The body of a spinning reel hangs under the rod and carries the drive. Datum: spool axis along x (rearward), y down, z toward the crank; crank axis at x 0, y −8.
- Rod: tubes of 16–20 mm; foot 60–70 mm long, up to 15 wide, near y −97.
- Bearings: crank 16 × 5, z 6.5–11.5; pinion 14 × 5, x −18.5 to −23.5.
- Clutch case: 35.6 mm register, x −17.4 to −19.4; M2 at y/z 7/−12.1, 11.5/8, −9/10.7.
- Pawl: 3 mm hole, x −25.2, y −11, z −7.8; its spring bears on the body at y −6.8, z −14.6.
- Traverse gear: 4 mm post, x 17.2, y 4.05.
- Guide rod: 3 mm, y 12, z −1. Cam rod: 3.9 mm, y −15, z 0; its 1.5 × 10 mm stop pin, x 17.65, swings 40° either way from the y direction and stops on the body. A detent slides on the rod; the body keeps it from turning by its flat at z 3.6.
- Side cover: meets at z −4; M2 at x/y −1.8/15.8, 13.6/−24.2, −10/−46.6, the first two in 4 mm bores that centre it.
- Side panel: screw at x −1.5, y −27.5. Rear guard: M2, y 7.5.
- Load: 50 N along the rod, up to 38 mm below the spool axis.
- Rain; 50,000 a year.

So many seats in one piece, 50,000 times, call for a casting: A380 aluminium, die-cast with mostly 1 to 2° of draft and painted. The far side is open at z −4, so gears and slider drop in. Slides form the nose and the sole.

The bearing seats, the case register and two 3.94 mm spigots for the cover are cast with stock and machined, because the shafts' alignment hangs on them.

In plain bending the stem is worst near y −81, at about 9.5 × 9.6 mm with chamfered corners. There 50 N × 119 mm gives 6 N m; on about 85 mm³ that is 70 MPa, against a yield of 160, notches aside. A flute, cored from the far side, takes metal out of the thick lower stem near its neutral axis.

The foot is 65 × 13 mm. Its sole radius of 9 mm lies between those of the smallest and largest tubes, and a long recess lightens it.

The model, in build123d:

```python
"""Body."""

from functools import cache
from math import cos, radians, sin, tan
from build123d import *

PITCH = {2: 0.4, 2.5: 0.45, 3: 0.5, 4: 0.7}
UP = (0, 0, 1)
FORE = (-1, 0, 0)
AFT = (1, 0, 0)
BODY_ROWS = [
    (-13, 21.5, 35.5, 21.5, 4.6, 1.5, 17, 3.6, 2.4), (-13, 17, 36, 17, 8.7, 1.5, 18, 7.5, 3.2), (-13, 12, 36.3, 12, 11.4, 1.5, 18, 10, 3.8),
    (-13, 6, 36.3, 6, 12.5, 1.5, 16, 11, 4.4), (-13, 0, 36, 0, 12.5, 1.5, 14, 11, 4.6), (-13, -7, 33, -7, 12.5, 1.5, 12.5, 11, 4.8),
    (-13, -15, 27, -15, 12.5, 2, 11.5, 10.5, 4.8), (-12.9, -22, 20.5, -23, 12.4, 6.5, 11, 7.8, 4.8), (-11.6, -29, 13, -32.5, 11.5, 9, 10.5, 5.5, 4.6),
    (-11.8, -36, 5.5, -41.5, 9.8, 6.5, 8.5, 4.4, 4.2), (-16, -43.5, -3, -50, 8, 5.2, 7, 3.5, 3.4), (-21.5, -50.5, -11, -57.5, 6.5, 4.5, 5.5, 2.9, 2.7),
    (-26.5, -57.5, -17.5, -64, 5.4, 4, 4.5, 2.3, 2.3), (-30.2, -65, -21.7, -70.3, 4.9, 3.8, 3.8, 1.8, 1.8), (-32.4, -73, -23.5, -76, 4.8, 3.5, 3.5, 1.6, 1.6),
    (-33.6, -80, -24.2, -81.5, 4.8, 3.5, 3.5, 1.5, 1.5), (-34.4, -86, -24, -87.2, 4.8, 4, 4, 1.2, 1.2), (-37.5, -89.8, -21, -91.6, 5.4, 7, 7, 1.2, 1.2),
    (-43, -91.9, -16, -94.9, 5.8, 12, 12, 1.2, 1.2), (-46.5, -93.9, -13, -97.6, 6, 15, 15, 1.2, 1.2), (-47, -95.9, -13, -99.7, 6, 15, 15, 1.2, 1.2)]
REAR_X, KEEL_Y, DRAFT = 35, 20.2, 2
BODY_PLAN = [(-70, -110), (REAR_X, -110), (REAR_X, 19.4, 6), (18, KEEL_Y), (-70, KEEL_Y)]
FOOT = Location((-30.6, -96.9, 0), (0, 0, -6.3))
FOOT_LENGTH, SOLE_R = 65, 9  # the sole suits rod seats of 16 to 20 mm
FOOT_ROWS = [(0, 6.5, -0.8, 4.4), (11, 6.4, -0.7, 4), (22, 6, -0.5, 2.9), (33, 5.5, -0.3, 1.5)]  # along, half width, edge, crown
FOOT_PLAN = [(FOOT_LENGTH / 2, 0), (32.1, 5.6, 2.5), (26, 7.5), (-26, 7.5), (-32.1, 5.6, 2.5), (-FOOT_LENGTH / 2, 0), (-32.1, -5.6, 2.5), (-26, -7.5), (26, -7.5), (32.1, -5.6, 2.5)]
FLANGE_X, NOSE_X, NOSE_R = -17.4, -19.4, 17.8  # inside the rotor
FLANGE = [(0, 11.3), (11, 11.3), (22, 12.3), (22, -FLANGE_X), (0, -FLANGE_X)]
FLANGE_RELIEF = (-15.5, 11.6)  # beyond this z the flange ends at this x
STEM_FLUTE = [(-14, -49, 1.2), (-25.2, -63, 1.1), (-23.2, -64.6, 1.1), (-11, -51.6, 1.2)]  # cores the stem from the far side
SEAM_Z, COVER_END = -4, [(-4, -56.5), (-23, -44.5)]  # the side cover's seam, and where it ends on the stem
ROOM = [(-15.9, 14.5, 1), (-15.9, -18.4, 1), (-10.6, -20, 3), (-8.4, -32.5, 6), (-10.7, -41.9, 1.5), (-5.2, -45.6, 1.5), (4, -38.8, 9),
        (18.5, -22, 1), (18.5, -8.8), (29.6, -8.8, 1), (31.2, -6.5, 1), (31.2, 16, 1), (25, 18.5, 3), (0.8, 18.5, 1), (0.8, 7.5, 1),
        (-4.4, 7.5, 1), (-4.4, 18.4, 1), (-11, 18.4, 1), (-11, 14.5)]  # gear case
SLIDER_ROOM = [(20, -7.7, 0.8), (30.9, -7.7, 2), (33.5, -1.5, 4), (33.5, 2, 4), (31.1, 5.5, 2), (31.1, 15.9, 0.8), (20, 15.9, 0.8)]
PANEL = [(-11, 6.6), (-11, -25.5, 30), (-9.3, -36, 14), (-24.7, -56.6), (-19.5, -56.6, 5), (-7, -41.5, 30), (10.5, -19.5, 30), (17.5, -1, 8), (2, 6.8, 15)]  # ends 1 to 2 short of the front
PANEL_THICK, PANEL_HOLE, PANEL_SCREW = 1.5, 18.6, (-1.5, -27.5, 3.5)  # screwed from inside
PANEL_TAB, PANEL_TAB_Z = (-9, -5, 5.5, 8), 8.5  # reaches through the body's wall and takes the gate on its free end
COVER_SCREWS = [(-1.8, 15.8, -6.4), (13.6, -24.2, -6.4), (-10, -46.6, -6.4)]
PILOTS, PILOT_BORE, PILOT_PLAY, PILOT_HIGH = COVER_SCREWS[:2], 4, 0.06, 1.2  # spigots that set the cover, milled in one set-up with the bearing seats
GUARD_SCREW = (REAR_X + 1.4, 7.5, 0)
OFFSET = 8
MODULE = 0.6
GEAR_R = 16.8
GEAR_TIP = -3.75
GEAR_BEARING_Z = (6.5, -13.7)
GEAR_SEAT = 15.99
PINION_BEARING, PINION_BEARING_X = (7, 14, 5), (-18.5, -32.5)  # 687
WHEEL_TEETH = 44
DRIVER_TEETH = 26
WHEEL_BEARING = 35
WHEEL_Z = 3.5
WHEEL_POST, WHEEL_SEAT, WHEEL_BOSS = 4, 5.5, 8.8  # a screw and washer keep the gear on its post
WHEEL_GATE, GATE_ROOM = 5.3, 0.9  # a rib on the hub takes the gate outside the thrust face, under a relief in the body
WHEEL_DISTANCE = MODULE * (WHEEL_TEETH + DRIVER_TEETH) / 2
WHEEL_X, WHEEL_Y = WHEEL_DISTANCE * cos(radians(WHEEL_BEARING)), WHEEL_DISTANCE * sin(radians(WHEEL_BEARING)) - OFFSET
GUIDE = (12, -1)
GUIDE_D = 3
CLUTCH_X = -23.5
PAWL_X = -25.2
PAWL_PIVOT = (-11, 7.8)
PAWL_HOLE = 3
PAWL_SPRING_ANGLE = 115
PAWL_SPRING = (12.4, 16.1)
CASE_SCREW_R = 14
CASE_SCREW_ANGLES = (60, -35, -130)
CASE_SEAT_X = -25
ROD_Y = -15
STOP_PIN = (1.5, 10)
LEVER_SEAT = 24.8
LEVER_SWING = 40
STOP_ROOF = STOP_PIN[1] / 2 * sin(radians(LEVER_SWING)) + 0.4 * STOP_PIN[0] * cos(radians(LEVER_SWING))  # the pin's ends stop on it
DETENT_X = 11.6


def bent(corners, closed=False):
    """Lines and tangent arcs through corners (x, y, z, radius)."""
    points, edges, marks = [Vector(c[:3]) for c in corners], [], []
    for k, (c, p) in enumerate(zip(corners, points)):
        if len(c) < 4 or not c[3]:
            marks.append((p, None, p))
            continue
        a, b = (points[k - 1] - p).normalized(), (points[(k + 1) % len(points)] - p).normalized()
        half = radians(a.get_angle(b)) / 2
        marks.append((p + a * (c[3] / tan(half)), p + (a + b).normalized() * (c[3] / sin(half) - c[3]), p + b * (c[3] / tan(half))))
    for k, (start, middle, end) in enumerate(marks):
        if middle is not None:
            edges.append(Edge.make_three_point_arc(start, middle, end))
        if closed or k < len(marks) - 1:
            edges.append(Edge.make_line(end, marks[(k + 1) % len(marks)][0]))
    return edges


def outline(corners):
    face = Face(Wire(bent([(c[0], c[1], 0, *c[2:]) for c in corners], closed=True)))
    return face if face.normal_at().Z > 0 else -face


def rect(x0, x1, y0, y1, r=0):
    return outline([(x0, y0, r), (x1, y0, r), (x1, y1, r), (x0, y1, r)])


def polar(r, angle, z=0):
    return (r * cos(radians(angle)), r * sin(radians(angle)), z)


def prism(face, z0, z1, draft=0):
    """The face drawn from z0 to z1, narrowing by the draft."""
    way = (0, 0, abs(z1 - z0))
    solid = Solid.extrude_taper(face, way, draft) if draft else Solid.extrude(face, way)
    return Pos(0, 0, z0) * (solid if z1 > z0 else solid.mirror(Plane.XY))


def slab(face, half, draft, z=0):
    """The face drawn both ways from a parting at z."""
    return prism(face, z, z + half, draft).fuse(prism(face, z, z - half, draft))


def spun(profile):
    return Solid.revolve(Rot(90, 0, 0) * outline(profile), 360, Axis.Z)


def post(d, z0, z1, draft=0, at=(0, 0)):
    """A round pin or hole of diameter d at z0, narrowing toward z1."""
    return Pos(*at[:2]) * spun([(0, z0), (d / 2, z0), (d / 2 - abs(z1 - z0) * tan(radians(draft)), z1), (0, z1)])


def ahead(x, y=0):
    """The place of a piece whose z points forward along the spool shaft."""
    return Location(Plane((x, y, 0), (0, 1, 0), FORE))


def cut(*solids):
    for solid in solids:
        add(solid, mode=Mode.SUBTRACT)


def drilled(at, along, d, depth, **more):
    return dict(at=tuple(at), along=tuple(along), d=d, depth=depth, **more)


def reamed(at, along, d, depth):
    return drilled(at, along, round(d - 0.2, 1), depth, ream=d)


def tapped(at, along, size, depth):
    return drilled(at, along, round(size - PITCH[size], 2), round(depth + 1.6 * PITCH[size], 1), tap=size, tap_depth=depth)


def drill(holes):
    """Cuts drilled, reamed, tapped and countersunk holes."""
    for h in holes:
        r, mouth, tip = h["d"] / 2, h.get("tap", h.get("ream", h["d"])) / 2, 0.3 * h["d"]
        step, sink = h.get("tap_depth", h["depth"]), h.get("countersink", 2 * mouth) / 2
        wall = [(sink, -0.5), *([(sink, 0), (mouth, sink - mouth)] if sink > mouth else []), (mouth, step), *([(r, step)] if mouth > r else [])]
        cut(Location(Plane(h["at"], z_dir=h["along"])) * spun([(0, -0.5), *wall, *([(r, h["depth"])] if step < h["depth"] else []), (0, h["depth"] + tip)]))


def body_section(fx, fy, rx, ry, half, front, rear, front_flank, rear_flank):
    span, lean, edges = Vector(rx - fx, ry - fy), tan(radians(DRAFT)), []
    for side in (1, -1):
        at = lambda s, z: Vector(fx, fy, side * z) + span.normalized() * (s % span.length)
        a, b, c, d = at(front_flank * lean, front_flank), at(front, half), at(-rear, half), at(-rear_flank * lean, rear_flank)
        edges += [Edge.make_line((fx, fy, 0), a), Edge.make_bezier(a, at(0.38 * front, half - 0.38 * (half - front_flank)), b), Edge.make_line(b, c),
                  Edge.make_bezier(c, at(-0.4 * rear, half - 0.4 * (half - rear_flank)), d), Edge.make_line(d, (rx, ry, 0))]
    return Wire(edges)


@cache
def body_loft():
    return Solid.make_loft([body_section(*row) for row in BODY_ROWS])


def panel_bed():
    return Pos(0.3, 0, -PANEL_THICK) * body_loft()


def panel_window():
    x0, x1, y0, y1 = PANEL_TAB
    return prism(outline(PANEL), PANEL_TAB_Z, 14) & prism(rect(x0 - 0.15, x1 + 0.15, y0 - 0.15, y1), PANEL_TAB_Z, 14)


def cover_plan(gap):
    (x0, y0), (x1, y1) = COVER_END
    return outline([(FLANGE_X - gap, 40), (FLANGE_X - gap, -30), (-40, -30), (x1, y1 - gap), (x0, y0 - gap), (50, y0), (50, 40)])


@cache
def trimmed_loft():
    return (body_loft() & slab(outline(BODY_PLAN), 15, DRAFT)).solid()


@cache
def housing():
    """Body and side cover as one smooth shape, with the flange and the lever's notch."""
    with BuildPart() as shape:
        add(ahead(0) * spun(FLANGE))
        cut(*(prism(rect(FLANGE_RELIEF[0] - 0.4, 0, -25, 25), s * 23, s * FLANGE_RELIEF[1], 2) for s in (1, -1)))
        add(trimmed_loft())
        notch = rect(LEVER_SEAT - 0.25, 45, -30, ROD_Y + 5.1, 1)
        cut(prism(notch, 14, 0, 1), prism(notch, -14, 0, 1))
    return shape.part


def foot():
    rows = [(-s, *row) for s, *row in FOOT_ROWS[:0:-1]] + FOOT_ROWS
    sections = [Wire([Edge.make_three_point_arc((s, edge, w), (s, crown, 0), (s, edge, -w)),
                      *Wire.make_polygon([(s, edge, -w), (s, -5, -w), (s, -5, w), (s, edge, w)], close=False).edges()]) for s, w, edge, crown in rows]
    return FOOT * (Solid.make_loft(sections) & (Plane.XZ * prism(outline(FOOT_PLAN), -9, 9)))


def sole():
    """The rod's room under the foot, and the long recess in the sole."""
    rod = Pos(0, -SOLE_R) * Rot(0, 90, 0) * post(2 * SOLE_R, -36, 36)
    return FOOT * rod.fuse(Rot(-90, 0, 0) * prism(rect(-16.5, 16.5, -1.9, 1.9, 1.8), -1, 2.2, 8))


def gear_seat(mouth, floor, end, stock):
    """A seat for a gear bearing and the hole behind it; stock is left for boring."""
    return Pos(0, -OFFSET) * post(GEAR_SEAT - stock, mouth, floor, 1.5 * bool(stock)).fuse(post(13, mouth, end, 1.5))


def nose_seat(stock):
    return ahead(0) * post(PINION_BEARING[1] - stock, -CLUTCH_X + 0.5, -PINION_BEARING_X[0], 1.5 * bool(stock))


def nose_hole():
    return ahead(0) * post(12, 20, 9, 1.5)


CASE_SCREWS = [(ahead(CASE_SEAT_X) * Pos(polar(CASE_SCREW_R, a))).position for a in CASE_SCREW_ANGLES]
BODY_HOLES = [*(tapped((x, y, SEAM_Z - h), UP, 2, 4.4 + h) for (x, y, _), h in zip(COVER_SCREWS, (PILOT_HIGH, PILOT_HIGH, 0))), *(tapped(p, AFT, 2, 5) for p in CASE_SCREWS),
              tapped((REAR_X, *GUARD_SCREW[1:]), FORE, 2, 4.8), drilled(PANEL_SCREW, UP, 2.4, 3), reamed((REAR_X, *GUIDE), FORE, GUIDE_D, 37.3),
              tapped((WHEEL_X, WHEEL_Y, WHEEL_SEAT), UP, 2, 4.4), reamed((LEVER_SEAT, ROD_Y, 0), FORE, 4, 9.4), reamed((NOSE_X, ROD_Y, 0), AFT, 4, 6.5)]


@cache
def body_casting(stock=0.5):
    crank, wheel = (0, -OFFSET), (WHEEL_X, WHEEL_Y)
    with BuildPart() as room:
        add(prism(outline(ROOM), -4.5, 12, 1))
        add(Pos(0.7, 0, -3) * body_loft(), mode=Mode.INTERSECT)
        add(prism(outline([*ROOM[:3], (-5, -21), (-5, 13), (-11, 14.5)]), -4.5, 6.4, 1.2))  # room for the face gear and pinion
        add(prism(rect(-15.6, -9, -11, 8, 1), 0, 9.2, 2))
        add(post(2 * GEAR_R + 0.8, -4.5, GEAR_TIP + 0.45, 2, crank))
        add(prism(outline(SLIDER_ROOM), -4.5, 3.8, 1.2))
        add(post(28.8, -4.5, WHEEL_Z + 2.4, 1.2, wheel))
        add(post(2 * WHEEL_GATE + 2.6, WHEEL_SEAT, WHEEL_BOSS + GATE_ROOM, 3, wheel))
        cut(post(19.6, 11, GEAR_BEARING_Z[0], 2, crank), post(8.4, 11, WHEEL_BOSS, 2, wheel), post(WHEEL_POST, 9, WHEEL_SEAT, 1, wheel),
            post(8, 11, PANEL_SCREW[2], 2, PANEL_SCREW), prism(rect(15.2, 20, -23, -10.8, 0.8), 11, STOP_ROOF, 1.5),
            post(6.6, 10, -5, 1, COVER_SCREWS[1]))
        cut(*(prism(rect(DETENT_X - 2.5, 16, y - 0.9, y + 0.9, 0.5), 11, STOP_ROOF, 1.5) for y in (ROD_Y - 3.6, ROD_Y + 3.2)))  # ribs keep the detent from turning
    with BuildPart() as body:
        add(housing())
        add(foot())
        add(ahead(0) * post(2 * NOSE_R + 1.15 * stock, -FLANGE_X, -NOSE_X, bool(stock)))  # centres the clutch case
        cut(sole(), prism(outline(STEM_FLUTE), -8.5, 0.5, 2), prism(cover_plan(0.65), -25, SEAM_Z, 1), prism(outline(PANEL), 0.2, 14) - panel_bed())
        add(post(PANEL_HOLE - 0.3, 10, 14, 1, crank))
        add(post(15.8, 14, 16.5, 2, crank))
        cut(room.part, gear_seat(6, 11.5, 17, stock), post(5.2, 12, PANEL_SCREW[2] + 1.5, 2, PANEL_SCREW), panel_window())
        add([post(PILOT_BORE - PILOT_PLAY + stock, SEAM_Z, SEAM_Z - PILOT_HIGH, 2 * bool(stock), p) for p in PILOTS])
        with Locations(ahead(0)):
            add(post(17.6, -NOSE_X, -CLUTCH_X, 2))
            add([post(5.6, -NOSE_X, -CASE_SEAT_X, 2, polar(CASE_SCREW_R, a)) for a in CASE_SCREW_ANGLES])
            add(post(5.4, -NOSE_X, -PAWL_X - 0.1, 2, PAWL_PIVOT))
            add(post(PAWL_HOLE - 0.2, 25, 27, 1, PAWL_PIVOT))
            add(Rot(0, 0, PAWL_SPRING_ANGLE) * prism(rect(PAWL_SPRING[1] - 0.11, 17.3, -2.4, 2.4), -NOSE_X, 28, 1))
        cut(nose_seat(stock), nose_hole())
    return body.part


with BuildPart() as body:
    add(body_casting(0))
    drill(BODY_HOLES)

result = body.part
```
